In a two-finger gripper this link swings one finger from 30 degrees open to 10 degrees past straight, driven by a sliding crosshead that pushes it with up to 1.6 kN. It turns on a 6 mm pin in a palm slot 24.4 mm wide; from that pivot the finger's 6 mm pin is 88 mm away, to match a parallel link, and the crosshead's 5 mm pin must be carried 22 mm away, 78 degrees to the inner side. Finger and crosshead are both 13.8 mm thick where they meet it, and 120 links are needed a year.

It is a bell crank: a short lever takes the push and the long arm moves the finger. I make it 24 mm thick, nearly the full width of the palm's slot, so that the finger can't rock sideways. Both ends are forks with a 14.0 mm gap, which hold finger and crosshead in the middle and load their pins evenly.

With the jaws shut, 1.6 kN on 22 mm gives 35 N m. The weakest place is the pivot's fork, two cheeks 5 mm thick and 15 mm high, with about 80 MPa; 7075 bears several times that.

The block is milled, and the pin holes are reamed through before the forks are slotted, so both cheeks line up. The 6.05 mm holes turn on their pins. The crosshead's pin is pressed into 4.97 mm and turns with the link.

The part in CadQuery (millimetres):

```python
"""Drive link. x from its pivot to the knuckle; both ends are forks, and the lever takes the crosshead's pin."""

import math
import cadquery as cq

PIN_TIGHT = 0.03
LINK = 88
LINK_T = 24
TONGUE = 13.8
PIN = 6
LEVER = 22
LEVER_ANGLE = -78

lever = (LEVER * math.cos(math.radians(LEVER_ANGLE)), LEVER * math.sin(math.radians(LEVER_ANGLE)))

# x, y and the radius that rounds the corner
corners = [
    (-9.5, 8, 8),
    (lever[0] - 5.5, lever[1] - 6, 5),
    (lever[0] + 5.5, lever[1] - 6, 5),
    (14, -7, 6),
    (LINK + 7.5, -7.5, 7),
    (LINK + 7.5, 7.5, 7),
]

link = cq.Workplane("XY").polyline([(x, y) for x, y, r in corners]).close().extrude(LINK_T / 2, both=True)
for x, y, r in corners:
    link = link.edges(cq.selectors.NearestToPointSelector((x, y, 0))).fillet(r)

# the slots of the two forks
slot = TONGUE + 0.2
link = link.cut(cq.Workplane("XY").box(37, 40, slot, centered=(False, False, True)).translate((-10, -30, 0)))
link = link.cut(cq.Workplane("XY").box(26, 20, slot, centered=(False, True, True)).translate((LINK - 16, 0, 0)))

# pin holes
link = link.faces(">Z").workplane(origin=(0, 0, 0)).pushPoints([(0, 0), (LINK, 0)]).hole(PIN + 0.05)
link = link.faces(">Z").workplane(origin=(0, 0, 0)).pushPoints([lever]).hole(5 - PIN_TIGHT)

result = link
```
